In a recirculating slider, 3 mm balls leave the loaded groove and must turn back into a tunnel. Design the piece that turns them.

Origin: slider's end face, midway between groove (y +2.65) and 3.2 mm tunnel (y −2.65).
- Slider holes at y −1.45, z ±4.5: 3.6 mm wide, 1.1 deep, then M2. Their spacing may be 0.1 out.
- The raceway beside the groove has a slot 1.2 wide, 2.4 deep from the ball line.
- A half spool, radius 1.98, height 4.6, forms the turn's inner wall. Either end may carry a gate mark 0.6 high.
- A 0.4 mm wire hooks in from outside, 0.5 inward of the ball line, and runs on along the raceway's slot, 2.1 outward of that line.
- Outside lies a 1 mm rubber wiper with 3.9 mm holes round the screws, under a steel plate.
- Room, outside the raceway's groove: y −5.9 to +3, z −8 to +8. Half the pieces are fitted upside down.
- Slider speed 2 m/s; greased. 4,000 a year.

Balls run through at speed on little grease, and the channel is a curved hollow. Moulded acetal slides well, and one core forms the whole inner side.

The channel is 3.2 mm wide, as the tunnel is, on a 2.65 mm radius. A lip 0.9 mm wide starts behind the balls in the raceway's slot, with 0.15 mm free on each side, and lifts them out at a tangent. Without it they would strike the edge of the turn.

Any step at groove or tunnel would jam the balls, so spigots locate the piece and not the screws. One is round, with 0.04 mm of play. The other is oval, 3.3 mm along the line of the holes, and takes the 0.1 mm error. M2 screws pass through both.

Pockets 0.6 mm deep clear the spool's gate mark either way up. Outside, a 0.65 mm bed and a 1 mm hole take the wire. Bosses 0.85 mm high stop the steel plate, so the wiper is squeezed by 0.15 mm and no more.

The part in CadQuery (millimetres):

```python
"""Ball return. Origin on the slider's end face, in the middle of the turn; the raceway lies toward +y. The return guide is the turn's inner wall."""

import cadquery as cq

SIDES = (-1, 1)
CLEAR = {2: 2.2, 2.5: 2.7, 3: 3.4, 4: 4.5}
BALL_Y = 15.1
TUNNEL_Y = 9.8
TUNNEL_D = 3.2
TURN_R, TURN_Y = (BALL_Y - TUNNEL_Y) / 2, (BALL_Y + TUNNEL_Y) / 2
NEST_W = 14
RETURN_SCREW_Y = 11
RETURN_SCREW_DZ = 4.5
RETURN_L = 6
RETURN_H = 14
RETURN_PILOT_D, RETURN_PILOT_L = 3.6, 1  # hollow spigots round the screws set the turn in line with groove and tunnel
RETURN_PILOT_PLAY, RETURN_OVAL = 0.04, 3.3  # one spigot locates; the other is oval, like a diamond pin, and takes 0.1 of error in their distance
SCOOP_X, PICK_X, PICK_W, PICK_REACH = 2.3, 0.6, 0.9, 1.85  # the pick-up lip starts behind the balls, in the raceway's slot
GUIDE_R = 2
GUIDE_H = 4.8
GATE_ROOM_L, GATE_ROOM_W, GATE_ROOM_DEPTH = 1.4, 1.6, 0.6  # a pocket at each end of the guide's seat takes its gate mark, either way up
HOOK_Y, HOOK_X, HOOK_HOLE, WIRE_BED = 2.15, 4.55, 1, 0.65  # where a retaining wire hooks into a return
BOSS_D, BOSS_H = 3.8, 0.85  # the wiper plate is drawn down onto these, and squeezes the wiper


def turn_room():
    """The balls' way round the turn, and the seat of the return guide with its two pockets."""
    room = (
        cq.Workplane("XZ")
        .moveTo(0, -GUIDE_H / 2)
        .lineTo(GUIDE_R, -GUIDE_H / 2)
        .lineTo(GUIDE_R, -TUNNEL_D / 2)
        .lineTo(TURN_R, -TUNNEL_D / 2)
        .threePointArc((TURN_R + TUNNEL_D / 2, 0), (TURN_R, TUNNEL_D / 2))
        .lineTo(GUIDE_R, TUNNEL_D / 2)
        .lineTo(GUIDE_R, GUIDE_H / 2)
        .lineTo(0, GUIDE_H / 2)
        .close()
        .revolve(360, (0, 0, 0), (0, 1, 0))
    )
    pockets = (
        cq.Workplane("YZ")
        .slot2D(GUIDE_H + 2 * GATE_ROOM_DEPTH, GATE_ROOM_W, 90)
        .extrude(GATE_ROOM_L, taper=1)
    )
    return room.union(pockets)


screws = [(RETURN_SCREW_Y - TURN_Y, s * RETURN_SCREW_DZ) for s in SIDES]
lip = (1.3, PICK_REACH)
scoop = [(-0.3, 1.35), (0.4, 1.35), (1, 0.95)]
scoop_tip = (1.57, 0)  # the scoop's flanks meet here, inside the lip
spigot = (RETURN_PILOT_D - RETURN_PILOT_PLAY) / 2

low = NEST_W / 2 - TURN_Y
block = cq.Sketch().rect(TURN_R - low, RETURN_H).vertices().fillet(1)
cap = (
    cq.Workplane("YZ", origin=(0, (low + TURN_R) / 2, 0))
    .placeSketch(block)
    .extrude(RETURN_L, taper=1)
)

# they lift the balls out of the raceway at a tangent
pick = cq.Workplane("YZ", origin=(SCOOP_X, TURN_R, 0))
cap = (
    cap.union(
        pick.polyline([(y, -z) for y, z in scoop] + [scoop_tip] + [(y, z) for y, z in reversed(scoop)])
        .close()
        .extrude(RETURN_L - SCOOP_X, taper=1)
    )
    .union(
        pick.center(PICK_REACH / 2, 0)
        .rect(PICK_REACH, PICK_W)
        .extrude(RETURN_L - SCOOP_X, taper=1)
    )
    .union(
        pick.center(sum(lip) / 2, 0)
        .rect(lip[1] - lip[0], PICK_W)
        .extrude(PICK_X - SCOOP_X)
    )
)

bosses = (
    cq.Workplane("YZ")
    .workplane(offset=RETURN_L)
    .pushPoints(screws)
    .circle(BOSS_D / 2)
    .extrude(BOSS_H, taper=1)
)
spigots = (
    cq.Workplane("YZ")
    .pushPoints(screws[:1])
    .circle(spigot)
    .extrude(-RETURN_PILOT_L)
    .union(
        cq.Workplane("YZ")
        .pushPoints(screws[1:])
        .ellipse(spigot, RETURN_OVAL / 2)
        .extrude(-RETURN_PILOT_L)
    )
)
cap = cap.union(bosses).union(spigots).cut(turn_room())

cap = cap.cut(
    cq.Workplane("YZ")
    .workplane(offset=-RETURN_PILOT_L)
    .pushPoints(screws)
    .circle(CLEAR[2] / 2)
    .extrude(RETURN_PILOT_L + RETURN_L + BOSS_H)
)

hook = HOOK_Y - 0.15
bed = (  # the bed of the retaining wire
    cq.Workplane("YZ", origin=(RETURN_L, (hook + 2 * TURN_R) / 2, 0))
    .rect(2 * TURN_R - hook, HOOK_HOLE)
    .extrude(-WIRE_BED)
)
hook_hole = (
    cq.Workplane("YZ", origin=(RETURN_L, hook, 0))
    .circle(HOOK_HOLE / 2)
    .extrude(-(RETURN_L - HOOK_X + 0.1))
)
cap = cap.cut(bed).cut(hook_hole)

result = cap
```
